- Seals the front panel of an electrics drawer against a hull's front wall, to IP44.
- Datum: the panel's centre, in mm; up is positive.
- Panel: 512 wide, 114 high, corners of 6 radius.
- Opening in the wall: 470 wide, from -37 to +40.
- Ten M5 screws at 0, ±123 and ±246 across, at heights -47 and +49. Each has a metal spacer, 8 in diameter, that holds panel and wall 4 apart.
- The wall is part of a weldment and not quite flat.
- Mud, hosing and oil mist. The drawer is opened for service many times.
- 200 a year.

The spacers fix the gap at 4 mm, so the thickness decides how well it seals. At 6 mm the gasket is squeezed by a third. It can then follow a hollow of nearly 2 mm in the welded wall and still touch.

Closed-cell foam of nitrile rubber and PVC takes up no water, stands the oil mist, recovers after opening and needs little screw force. EPDM foam would swell and soften in the oil. Solid rubber squeezed as far would bow the panel between screws 123 mm apart.

The frame is cut in one piece, so no joint can leak. It fills all the land there is: 21 mm at the sides, 20 below and 17 above. The ten holes are 8 mm, a close fit on the spacers, which locate the gasket while it is glued to the panel. At the top they leave 4 mm of foam outside and 5 mm inside; these are its narrowest places.

The model, in CadQuery:

```python
"""Drawer gasket.

x runs across the panel and y is up; the panel's centre, the brief's datum, lies at x = 0, y = 339.
"""

import cadquery as cq

TRAY_HALF = 232
DRAWER_ROOM = 3
DRAWER_Z = (302, 379)
PANEL_HALF, PANEL_Z, PANEL_GASKET_T, PANEL_SCREW_STEP, PANEL_SCREW_Z = 256, (282, 396), 6, 123, (292, 388)  # the drawer's front panel, its gasket and its screws
STOP_RING = (8, 5.3)
RUNNER_Y = TRAY_HALF + DRAWER_ROOM
PANEL_SCREWS = [(k * PANEL_SCREW_STEP, z) for k in range(-2, 3) for z in PANEL_SCREW_Z]


def panel_outline(hole):
    panel = (
        cq.Workplane("XY", origin=(0, sum(PANEL_Z) / 2, 0))
        .rect(2 * PANEL_HALF, PANEL_Z[1] - PANEL_Z[0])
        .extrude(PANEL_GASKET_T)
        .edges("|Z")
        .fillet(6)
    )
    holes = cq.Workplane("XY").pushPoints(PANEL_SCREWS).circle(hole / 2).extrude(PANEL_GASKET_T)
    return panel.cut(holes)


def make_drawer_gasket():
    opening = (
        cq.Workplane("XY", origin=(0, sum(DRAWER_Z) / 2, 0))
        .rect(2 * RUNNER_Y, DRAWER_Z[1] - DRAWER_Z[0])
        .extrude(PANEL_GASKET_T)
        .edges("|Z")
        .fillet(2)
    )
    return panel_outline(STOP_RING[0]).cut(opening)


result = make_drawer_gasket()
```
